- Corner panel of a robot's hood, joining flank, sloping front and roof. 40 a year.
- Datum: the hood's front upper edge on the centreline; (u outward, y aft, z up), mm.
- Lower wall: along u = 535 its top is at z = −428. From (535, −265) it turns in to (471, −322), under the nose's deck, with its top at z = −436.
- Centre panels meet it at u = 356. The front there leans back 74 in 100; the roof rises 25 in 100.
- Rear housing: y = 650. The roof's flat part ends at u = 465, then drops 55 to the flank.
- Door opening in the flank, (y, z): (−55, −334), (602, −195), (602, 1), (102, −120).
- Lamp box, 86 × 170, behind the front: u = 404, 395 down the slope.
- M22 lamps: roof, u = 410, 215 up the slope; corner, (500, −37, −91).
- Recessed handle, body 248 × 38, M4 screws 270 apart: (500, 448, 84).
- Latch cover, four M4 at ±22 and ±14: (510, 162, 5).

Five flat faces have to meet here: flank, corner bevel, eave, front and roof strip. I fold them from one 3 mm DC01 blank with four straight bends. Two seams remain, between bevel and eave and between front and roof, and these are welded. No die is needed.

The rear edge stops 1 mm short of the housing, which leaves room to fit and weld it.

Windows are cut in the flat blank. The door opening has 15 mm corner radii. The lamp window is 68 × 148 mm, smaller than the box, so the box can be welded behind its rim. The handle's window is 250 × 40 mm, 1 mm clear of its body at each side.

Both M22 lamps get 22.5 mm holes. Six 5.4 mm holes take self-clinching M4 nuts, since the backs of the handle and latch cover are hard to reach.

The part in build123d (millimetres):

```python
"""Right pillar. Its origin is the flank's lower front corner, (535, -260, -428) from the brief's datum; outward is -x."""

import math
from build123d import *

X = Vector(1, 0, 0)
CUT = Mode.SUBTRACT
NECK_HOLE = 22.5
CLINCH = {4: 5.4, 6: 8.7}  # holes for self-clinching nuts


def sin(a):
    return math.sin(math.radians(a))


def cos(a):
    return math.cos(math.radians(a))


def corners_of(x, y):
    return [(x, y), (-x, y), (-x, -y), (x, -y)]


def around(centre, pattern):
    return [(centre[0] + x, centre[1] + y) for x, y in pattern]


def oblong(x0, x1, y0, y1, r=0):
    return [(x0, y0, r), (x1, y0, r), (x1, y1, r), (x0, y1, r)]


def facing(point, up, x=None):
    return Plane(origin=Vector(point), x_dir=x, z_dir=up)


def outline(corners):
    """A face from corners (x, y) or (x, y, radius)."""
    spots, runs, edges = [Vector(c[0], c[1]) for c in corners], [], []
    for k, (c, p) in enumerate(zip(corners, spots)):
        r = c[2] if len(c) > 2 else 0
        back, on = (spots[k - 1] - p).normalized(), (spots[(k + 1) % len(spots)] - p).normalized()
        half = back.get_angle(on) / 2
        reach = r * cos(half) / sin(half)
        runs.append((p + back * reach, p + (back + on).normalized() * (r / sin(half) - r), p + on * reach) if r else (p,))
    for run, following in zip(runs, runs[1:] + runs[:1]):
        if len(run) == 3:
            edges.append(Edge.make_three_point_arc(*run))
        if (following[0] - run[-1]).length > 1e-6:
            edges.append(Edge.make_line(run[-1], following[0]))
    return Face(Wire(edges))


def prism(corners, z0, z1, plane=Plane.XY, mode=Mode.ADD):
    """Extrudes an outline from z0 to z1 of a plane."""
    with BuildSketch(plane.offset(z0)) as sketch:
        add(outline(corners))
    extrude(sketch.sketch, amount=z1 - z0, dir=plane.z_dir, mode=mode)


def discs(centres, d, z0, z1, plane=Plane.XY, mode=Mode.ADD):
    with BuildSketch(plane.offset(z0)) as sketch:
        with Locations(*centres):
            Circle(d / 2)
    extrude(sketch.sketch, amount=z1 - z0, dir=plane.z_dir, mode=mode)


def holes(centres, d, z0, z1, plane=Plane.XY):
    discs(centres, d, z0, z1, plane, CUT)


def sides(corners):
    return list(zip(corners, corners[1:] + corners[:1]))


def normal_of(corners):
    return sum(((a - corners[0]).cross(b - corners[0]) for a, b in sides(corners)), Vector()).normalized()


def shared(a, b, corners):
    """The number of that side of a facet which runs along the edge a-b."""
    way = (b - a).normalized()
    for k, ends in enumerate(sides(corners)):
        lo, hi = sorted((p - a).dot(way) for p in ends)
        if all((p - a).cross(way).length < 0.01 for p in ends) and min(hi, (b - a).length) - max(lo, 0) > 1:
            return k


class Sheet:
    """A folded sheet, by the corners of its outer facets in the product. The first facet looks toward out; each other
    one is folded off an earlier one. Edges that only meet are butted for welding. Its origin is its first corner."""

    def __init__(self, t, out, *facets, radius=None, butts_on=None):
        self.t, self.radius, self.origin = t, radius or t, Vector(facets[0][0])
        self.facets, self.folds = [], []
        for k, given in enumerate(facets):
            corners = [Vector(p) - self.origin for p in given]
            if k == 0:
                flipped = normal_of(corners).dot(out) < 0
            else:
                parent, edge, a, b = next((j, e, a, b) for j, f in enumerate(self.facets) for e, (a, b) in enumerate(sides(f)) if shared(a, b, corners) is not None)
                p, q = sides(corners)[shared(a, b, corners)]
                flipped = (q - p).dot(b - a) > 0
            self.facets.append(corners[::-1] if flipped else corners)
            if k:
                self.folds.append((parent, edge, k, shared(a, b, self.facets[k])))
        self.others = [[p + butts_on.origin - self.origin for p in f] for f in butts_on.facets] if butts_on else []

    def setback(self, k, edge):
        """How far the flat of facet k ends short of its sharp edge."""
        (a, b), up = sides(self.facets[k])[edge], normal_of(self.facets[k])
        for j, other in enumerate(self.facets + self.others):
            if j != k and shared(a, b, other) is not None:
                angle = math.atan2(normal_of(other).dot((b - a).normalized().cross(up)), normal_of(other).dot(up))
                if any((k, edge) in (f[:2], f[2:]) for f in self.folds):
                    return (self.radius + self.t * (angle > 0)) * math.tan(abs(angle) / 2)
                if angle > 1.58:
                    return self.t * math.tan(angle / 2) + SEAM_GAP / 2
                if j < k or j >= len(self.facets) and abs(angle) > 0.01:
                    return self.t * math.sin(max(angle, 0)) + SEAM_GAP
        return 0

    def flat(self, k):
        up, lines = normal_of(self.facets[k]), []
        for edge, (a, b) in enumerate(sides(self.facets[k])):
            way = (b - a).normalized()
            lines.append((a + up.cross(way) * self.setback(k, edge), way))
        return [p + u * ((q - p).cross(v).dot(up) / u.cross(v).dot(up)) for (p, u), (q, v) in zip(lines[-1:] + lines, lines)]

    def own(self, plane):
        """A plane of the product, as the piece has it."""
        return facing(plane.origin - self.origin, plane.z_dir, plane.x_dir)

    def place(self, side=1):
        return Pos(side * self.origin.X, self.origin.Y, self.origin.Z)


SEAM_GAP = 0.2


def fold(sheet):
    """Extrudes each facet inward, and the section of each bend along its line."""
    flats = [sheet.flat(k) for k in range(len(sheet.facets))]
    ups = [normal_of(f) for f in sheet.facets]
    extrude(Face(Wire.make_polygon(flats[0])), amount=sheet.t, dir=-ups[0])
    for parent, edge, child, child_edge in sheet.folds:
        (a, b), ends = sides(flats[parent])[edge], sides(flats[child])[child_edge]
        way = (b - a).normalized()
        lo, hi = sorted((p - a).dot(way) for p in ends)
        lo, hi = max(lo, 0), min(hi, (b - a).length)
        sense = 1 if ups[child].dot(way.cross(ups[parent])) > 0 else -1
        centre = a + way * lo - ups[parent] * (sheet.radius + sheet.t if sense > 0 else -sheet.radius)
        rays = [ups[parent] * sense, (ups[parent] + ups[child]).normalized() * sense, ups[child] * sense]
        inner, outer = ([centre + ray * r for ray in rays] for r in (sheet.radius, sheet.radius + sheet.t))
        section = Wire([Edge.make_three_point_arc(*inner), Edge.make_line(inner[2], outer[2]), Edge.make_three_point_arc(*outer[::-1]), Edge.make_line(outer[0], inner[0])])
        extrude(Face(section), amount=hi - lo, dir=way)
        extrude(Face(Wire.make_polygon(flats[child])), amount=sheet.t, dir=-ups[child])


def pierce(sheet, plane, centres, d):
    holes(centres, d, -sheet.t - 1, sheet.t + 1, sheet.own(plane))


def window(sheet, plane, corners):
    prism(corners, -sheet.t - 1, sheet.t + 1, sheet.own(plane), CUT)


def spot(plane, x, y, z=0):
    return plane.from_local_coords((x, y, z))


def side_plane(x):
    """Upright and lengthwise: its coordinates are the product's y and z."""
    return Plane.YZ.offset(x)


SKIN = 3
WALL_X = 535
BROW_Y, BROW_Z = -370, 1060  # where the hood's front meets its roof
PILLAR_LEAN = 0.74
BAND_RISE = 0.25
PILLAR_X = 356
BAND_X = 465
WAIST_Z = 632
EAVE_DROP = 55
STEP_Y = 280


def on_pillar(x, z):
    return x, BROW_Y - PILLAR_LEAN * (BROW_Z - z), z


def on_band(x, y, drop=0):
    return x, y, BROW_Z + BAND_RISE * (y - BROW_Y) - drop


def meet(a, b, c):
    """The corner of three planes."""
    terms = [q.z_dir.cross(r.z_dir) * p.origin.dot(p.z_dir) for p, q, r in ((a, b, c), (b, c, a), (c, a, b))]
    return tuple(sum(terms, Vector()) / a.z_dir.dot(b.z_dir.cross(c.z_dir)))


def through(a, b, c):
    return facing(a, normal_of([Vector(a), Vector(b), Vector(c)]), (Vector(b) - Vector(a)).normalized())


BROW = (0, BROW_Y, BROW_Z)
PILLAR_PLANE = facing(BROW, (0, -1, PILLAR_LEAN), X)
BAND_PLANE = facing(BROW, (0, -BAND_RISE, 1), X)
PILLAR_FOOT, PILLAR_HEEL, PILLAR_HEAD = on_pillar(474, WAIST_Z), (WALL_X, -630, WAIST_Z), on_band(BAND_X, BROW_Y)
BEVEL_PLANE = through(PILLAR_FOOT, PILLAR_HEEL, PILLAR_HEAD)
EAVE_PLANE = through(on_band(BAND_X, STEP_Y), PILLAR_HEAD, on_band(WALL_X, STEP_Y, EAVE_DROP))
EAVE = [meet(BEVEL_PLANE, EAVE_PLANE, side_plane(WALL_X)), on_band(WALL_X, STEP_Y - 1, EAVE_DROP)]
PILLAR = Sheet(SKIN, X,
               [PILLAR_HEEL, (WALL_X, STEP_Y - 1, WAIST_Z), EAVE[1], EAVE[0]],
               [PILLAR_HEEL, EAVE[0], PILLAR_HEAD, PILLAR_FOOT],
               [*EAVE, on_band(BAND_X, STEP_Y - 1), PILLAR_HEAD],
               [PILLAR_FOOT, PILLAR_HEAD, on_pillar(PILLAR_X, BROW_Z), on_pillar(PILLAR_X, WAIST_Z)],
               [on_band(x, y) for x, y, _ in oblong(PILLAR_X, BAND_X, BROW_Y, STEP_Y - 1)])
LAMP_AT, ROOF_LAMP_AT, MARKER_AT, PULL_AT = (404, -395), (410, 215), (210, 385), (215, 44)  # each in its facet's plane
PULL_SCREWS = [(-135, 0), (135, 0)]
DOORWAY = [(-425, 726, 15), (232, 865, 15), (232, 1061, 15), (-268, 940, 15)]
LATCH_PLATE_AT = (512, 56)
LATCH_PLATE_SCREWS = corners_of(22, 14)


def make_left_pillar():
    with BuildPart() as p:
        fold(PILLAR)
        window(PILLAR, PILLAR_PLANE, oblong(LAMP_AT[0] - 36, LAMP_AT[0] + 32, LAMP_AT[1] - 74, LAMP_AT[1] + 74, 5))
        window(PILLAR, side_plane(WALL_X), DOORWAY)
        window(PILLAR, EAVE_PLANE, oblong(PULL_AT[0] - 125, PULL_AT[0] + 125, PULL_AT[1] - 20, PULL_AT[1] + 20, 6))
        pierce(PILLAR, EAVE_PLANE, around(PULL_AT, PULL_SCREWS) + around(LATCH_PLATE_AT, LATCH_PLATE_SCREWS), CLINCH[4])
        pierce(PILLAR, BAND_PLANE, [ROOF_LAMP_AT], NECK_HOLE)
        pierce(PILLAR, BEVEL_PLANE, [MARKER_AT], NECK_HOLE)
    return p.part


def flipped(plane, z=0):
    """The same x, the opposite normal."""
    return facing(spot(plane, 0, 0, z), -plane.z_dir, plane.x_dir)


with BuildPart() as p:
    add(make_left_pillar())
    mirror(about=Plane.YZ, mode=Mode.REPLACE)

result = p.part
```
